Sorted plastic nuts leave a vibrating bowl in single file along a curved ledge. They need a guide on the inside of the curve. Machines a year: 20, with one guide each.

Datum: the lane's centre of curvature; heights from the ledge's upper face.
- Nuts: Ø30, 16 mm high, with straight sides up to 9.7 mm and a cone above.
- Outer guard: a wire whose inner side lies at radius 174.
- At 15° the guide hands over to a wire whose outer side lies at radius 142. Nuts must not catch there.
- They leave the bowl's rim at about −57°.
- The ledge is 2 mm stainless steel; the guide is welded to it. From −44° on its inner edge is at radius 139.5; before that the edge slopes outward, to radius 151 at −58°.
- The bowl shakes at 50 Hz, and nuts rub along the guide all day.

With its outer face at radius 142, the guide runs flush into the wire that follows and leaves a lane of 32 mm for a 30 mm nut: enough to slide, too little for two abreast.

Height follows the nut. At 8 mm the strip bears on the straight side and stays below the cone, so it cannot wedge a nut upward. It spans −58° to 15°, starting just as the nuts leave the rim.

A strip 1.5 mm thick is laser-cut from stainless 304, which welds to the ledge and stands the rubbing without a coat. Its inner face lies at radius 140.5, so from −44° on 1 mm of ledge is left for the weld, on the side away from the nuts; the strip's start reaches out past the sloping edge. One constant radius means one pass through the rolls. The piece is tumbled and left bright.

The model, in CadQuery:

```python
"""Lane fence."""

import math
import cadquery as cq

BAND_T = 1.5
GUARD_WIRE = 3
NUT_FENCE_H = 8
NUT_RAIL_W = 38
NUT_RAIL_FROM = 15
NUT_GUARD_OUT = (NUT_RAIL_W - GUARD_WIRE) / 2
LANE_R = 158
LANE_FENCE_FROM = -58
LANE_FENCE_R = LANE_R - NUT_GUARD_OUT + GUARD_WIRE / 2


def polar(r, angle):
    return r * math.cos(math.radians(angle)), r * math.sin(math.radians(angle))


def band(r, angles, height):
    """A strip rolled to the outside radius r."""
    start, end = angles
    middle = (start + end) / 2
    inner = r - BAND_T
    return (
        cq.Workplane("XY")
        .moveTo(*polar(r, start))
        .threePointArc(polar(r, middle), polar(r, end))
        .lineTo(*polar(inner, end))
        .threePointArc(polar(inner, middle), polar(inner, start))
        .close()
        .extrude(height)
    )


def make_lane_fence():
    return band(LANE_FENCE_R, (LANE_FENCE_FROM, NUT_RAIL_FROM - 0.02), NUT_FENCE_H)


result = make_lane_fence()
```
